Each half of a solar connector needs a catch that locks a crimped contact in its plastic housing with one push. Zero is the chamber's front wall; everything enters from the rear.

- Fit a 7.3 mm chamber, 7.6 mm long, which widens behind that.
- Anchor in the chamber's wall: it deepens gradually to radius 3.85 at 3.5 mm, where a ledge faces forward.
- Let a 5.3 mm contact through. Its six barbs rise to 6.0 mm diameter, each spanning 32°, with steep rear faces at 4.05 mm.
- Click home within 0.3 mm of overtravel, at any rotation of the contact.
- Carry a 50 N rearward pull from barbs to ledge.
- Last outdoors at −40 to +85 °C, without service.
- 2,000,000 a year.

One strip of 301 spring steel, 0.15 mm thick, can hold both the contact and the housing. It is lanced in the flat, then curled to a nine-sided split sleeve 8.6 mm long with a 0.3 mm gap.

Nine pawls, 4 mm long, lean inward until their ends stand at radius 2.65, just clear of the contact's body. The barbs lift them 0.35 mm, and they drop in behind. Each pawl is 1.6 mm wide and the gaps between barbs are at most 1.45 mm, so every pawl finds a barb at any rotation.

Nine tangs, 3 mm long, lean outward and spring behind the ledge. Going in, they bend about 0.2 mm: 1.5 × 0.15 × 0.2 / 3² = 0.5% strain, or about 965 MPa. That is high, so the strip must be bought in a hard temper and the insertion tried. At 50 N the tangs press on about 1.8 mm² of the ledge, or 28 MPa.

The model, in CadQuery:

```python
"""Retainer."""

from math import copysign, pi, tan, cos
import cadquery as cq

SHEAR = 0.02
SIDES = 9  # lands of the sleeve
PAWL, TANG = (8, -4, 1.6, 9.3), (0.5, 3, 1.5, -6)
RETAINER, CAGE_GAP = dict(r=3.45, t=0.15, land=1.95, start=0, end=8.6), 0.3


def around(body, count, start=0):
    return [body.rotate((0, 0, 0), (1, 0, 0), start + 360 * k / count) for k in range(count)]


def bar(r, land, start, end):
    """A rounded polygonal bar, its flats r from the axis and a corner on top."""
    return (
        cq.Workplane("YZ", origin=(start, 0, 0))
        .polygon(SIDES, 2 * r / cos(pi / SIDES))
        .extrude(end - start)
        .rotate((0, 0, 0), (1, 0, 0), 90)
        .edges("|X")
        .fillet(r - land / 2 / tan(pi / SIDES))
    )


def cage(r, t, land, start, end):
    """A split ring of spring strip, its lands r from the axis."""
    gap = (
        cq.Workplane("XY", origin=(start, 0, 0))
        .box(end - start, CAGE_GAP, 2 * r, centered=(False, True, False))
    )
    return bar(r, land, start, end).cut(bar(r - t, land, start, end)).cut(gap)


r, t = RETAINER["r"], RETAINER["t"]
part = cage(**RETAINER)
for root, reach, width, angle in (PAWL, TANG):
    leaf = (
        cq.Workplane("XY")
        .box(abs(reach), width, t, centered=(False, True, True))
        .rotate((0, 0, 0), (0, -1, 0), angle if reach > 0 else 180 - angle)
    )
    tab = (
        cq.Workplane("XY")
        .box(t, width, 0.8 * t)
        .union(leaf)
        .translate((root, 0, t / 2 - r))
    )
    window = (
        cq.Workplane("XY")
        .box(abs(reach) + SHEAR, width + SHEAR, 3 * t)
        .translate((root + copysign(abs(reach) + SHEAR, reach) / 2, 0, -r))
    )
    for tool in around(window, SIDES):
        part = part.cut(tool)
    for tool in around(tab, SIDES):
        part = part.union(tool)

result = part
```
